A small angle sensor has to sit still above the right kingpin of a tractor's front axle while the pin turns below it. From the axle's middle, the axle tube's top is 40 mm up and 80 mm wide, of which the middle 50 mm are flat, with M6 threads 350 and 385 mm out. The kingpin crosses the axle's height 495 mm out and leans 6 degrees inward at the top. The 38 mm sensor hangs from a face square to the pin, 118 mm up along it, by two M4 screws 12 mm either side of the axis, fore and aft. It weighs 40 g, and its lead leaves inward, reaching 30 mm from the axis. On the pin's inner side the turning knuckle sweeps a 35 mm radius, and below it the axle's fixed boss reaches 50 mm from the axis, up to 70 mm along the pin. Road spray and jolts are constant; 20 a year.

One strip of 3 mm DC01, 44 mm wide, does this with two folds. The foot lies on the axle tube and takes both M6 screws in a row. The upright rises from it, and the top flange reaches out over the kingpin.

The second fold turns 84 degrees instead of 90, so the flange comes out square to the leaning pin and the sensor needs no wedge. The upright stands 72 mm inboard of the pin's axis, measured along the flange. That clears the knuckle's 35 mm sweep and the boss's 50 mm, and leaves 42 mm beyond the sensor's lead outlet for the lead to bend.

The load is only 40 g, so the strip's thickness is there for stiffness. Laser cutting puts all four holes in the flat blank: 6.6 mm for the M6 screws and 4.5 mm for the M4. Powder coating keeps the spray off.

CAD program (build123d, mm):

```python
"""Sensor bracket."""

from math import radians, tan
from build123d import *

SIDES = (-1, 1)  # left, right
WHEELBASE = 1660
FRONT_R = 310
BEAM = 80
KING_Y = 495
KING_TILT = 6
CASTER = 2
KING_HEAD = 6
BOSS_H = 140
BUSH_FLANGE = 3
LUG_T = 20
PLAY = 0.05
SHIM_T = 1
LUG_Z = BOSS_H / 2 + BUSH_FLANGE + SHIM_T + 2 * PLAY
SKIN_T = 3
SHEET_R = 3
QUARTER = 6.35  # 1/4-20 UNC
CLEAR = {3: 3.4, 4: 4.5, 5: 5.5, 6: 6.6, QUARTER: 7, 8: 9, 10: 11, 12: 13.5, 16: 17.5, 20: 22}
UNDER = (Align.CENTER, Align.CENTER, Align.MAX)
CUT = Mode.SUBTRACT
HERE = Location()


def over(places, holes=(HERE,), lift=0):
    """The holes of a piece, at each of its places, lifted along their axes."""
    return [place * hole * Pos(0, 0, lift) for place in places for hole in holes]


def spot(place, *point):
    return (place * Pos(*point)).position


def across(x=0):
    """Sketch plane for an end view, (y, z); it extrudes to the rear."""
    return Plane.YZ.offset(x)


def bore(places, d, depth):
    if places:
        with Locations(*places):
            Cylinder(d / 2, depth, align=UNDER, mode=CUT)


def beside(points, t):
    """The line that runs t to the left of points."""
    normals = [Vector(a[1] - b[1], b[0] - a[0]).normalized() for a, b in zip(points, points[1:])]
    shifts = [(m + n) * (t / (1 + m.dot(n))) for m, n in zip(normals[:1] + normals, normals + normals[-1:])]
    return [(p[0] + s.X, p[1] + s.Y) for p, s in zip(points, shifts)]


def rounded_line(points, radius):
    """Lines and arcs through points; radius(turn) is that of a corner which turns left (+) or right (-)."""
    points, edges = [Vector(*p) for p in points], []
    start = points[0]
    for a, b, c in zip(points, points[1:], points[2:]):
        u, v = (b - a).normalized(), (c - b).normalized()
        setback = radius(u.cross(v).Z) * tan(radians(u.get_angle(v)) / 2)
        if (b - u * setback - start).length > 0.001:
            edges.append(Edge.make_line(start, b - u * setback))
        edges.append(Edge.make_tangent_arc(b - u * setback, u, b + v * setback))
        start = b + v * setback
    return edges + [Edge.make_line(start, points[-1])]


def folded(points, t, r=SHEET_R):
    """Section of folded sheet with inner radius r: one face follows points, the metal lies t to the left (-t: to the right)."""
    other = beside(points, t)
    near = rounded_line(points, lambda turn: r + abs(t) * (turn * t > 0))
    far = rounded_line(other, lambda turn: r + abs(t) * (turn * t < 0))
    return Face(Wire([*near, Edge.make_line(points[-1], other[-1]), *far, Edge.make_line(other[0], points[0])]))


FRONT_AXLE = Pos(-WHEELBASE, 0, FRONT_R) * Rot(0, CASTER, 0)
KINGS = [FRONT_AXLE * Pos(0, s * KING_Y, 0) * Rot(s * KING_TILT, 0, 0) for s in SIDES]
SENSOR_Z = LUG_Z + LUG_T + KING_HEAD + 18
SENSOR_HOLES = [Pos(s * 12, 0, 0) for s in SIDES]
SENSOR_FOOT_HOLES = [Pos(0, y, BEAM / 2) for y in (350, 385)]

king = FRONT_AXLE.inverse() * KINGS[1]
tip, knee = spot(king, 0, 16, SENSOR_Z), spot(king, 0, -72, SENSOR_Z)
with BuildPart() as part:
    with BuildSketch(across(-22)):
        add(folded([(335, BEAM / 2), (knee.Y, BEAM / 2), (knee.Y, knee.Z), (tip.Y, tip.Z)], SKIN_T))
    extrude(amount=44)
    bore(over(SENSOR_FOOT_HOLES, lift=SKIN_T), CLEAR[6], SKIN_T)
    bore(over([king], SENSOR_HOLES, SENSOR_Z + SKIN_T), CLEAR[4], SKIN_T)

result = part.part
```
